A twirling servo on a candy machine turns a steel socket that grips the candy's stick, and this part fixes the one to the other, concentrically. The servo's flat horn is 32 mm across, with M3 threads 3 mm deep on a 12 mm radius, opposite each other. The socket is a 5 mm knurled tube, 37 mm long, with a 14 mm flange, 2 mm thick, at its rear end. Stick and floss weigh 40 g and hang about 147 mm in front of the horn. Guests pull the stick out by hand, so the socket must not come with it. The part is wiped down daily and sits in plain view; 1,000 are needed a year.

Pulling is the load to design for, since the floss itself bends the joint with only 0.39 N x 0.147 m = 0.06 N m. The socket goes in from behind, and its flange lies in a counterbore 14.5 mm across and 2 mm deep. Once the disc is screwed down, the horn closes that pocket, and 3 mm of disc in front of the flange holds it when the stick is pulled.

The bore is 4.95 mm, so the 5 mm knurl presses in and cannot turn. Acetal yields a little to the knurl without cracking, and it wipes clean.

The disc is 33 mm across, just covering the horn, and 5 mm thick. M3 x 8 screws then use the full 3 mm of thread. Besides the bore, the disc has only the two screws' holes. The horn would close any other hole on their circle from behind, and leave a pit 5 mm deep where sugar stays out of a cloth's reach.

It is turned and reamed from bar in one go, which keeps bore and rim concentric, then faced from behind and drilled in a jig.

The model, in CadQuery:

```python
"""Holder disc."""

import cadquery as cq

M3_CLOSE = 3.2
DISC_D = 33
DISC_T = 5
DISC_HOLE_R = 12
SOCKET_D = 5
SOCKET_FLANGE_D = 14
SOCKET_FLANGE_T = 2
SOCKET_PRESS = 0.05

DISC_SCREWS = [(DISC_HOLE_R, 0), (-DISC_HOLE_R, 0)]  # no other holes: the horn would make pits of them

bore, seat, r = (SOCKET_D - SOCKET_PRESS) / 2, SOCKET_FLANGE_D / 2 + 0.25, DISC_D / 2
disc = (
    cq.Workplane("XZ")
    .polyline([(seat, 0), (r, 0), (r, DISC_T - 0.4), (r - 0.4, DISC_T), (bore, DISC_T), (bore, SOCKET_FLANGE_T), (seat, SOCKET_FLANGE_T)])
    .close()
    .revolve(360, (0, 0), (0, 1))
)
screws = cq.Workplane("XY").pushPoints(DISC_SCREWS).circle(M3_CLOSE / 2).extrude(DISC_T)

result = disc.cut(screws)
```
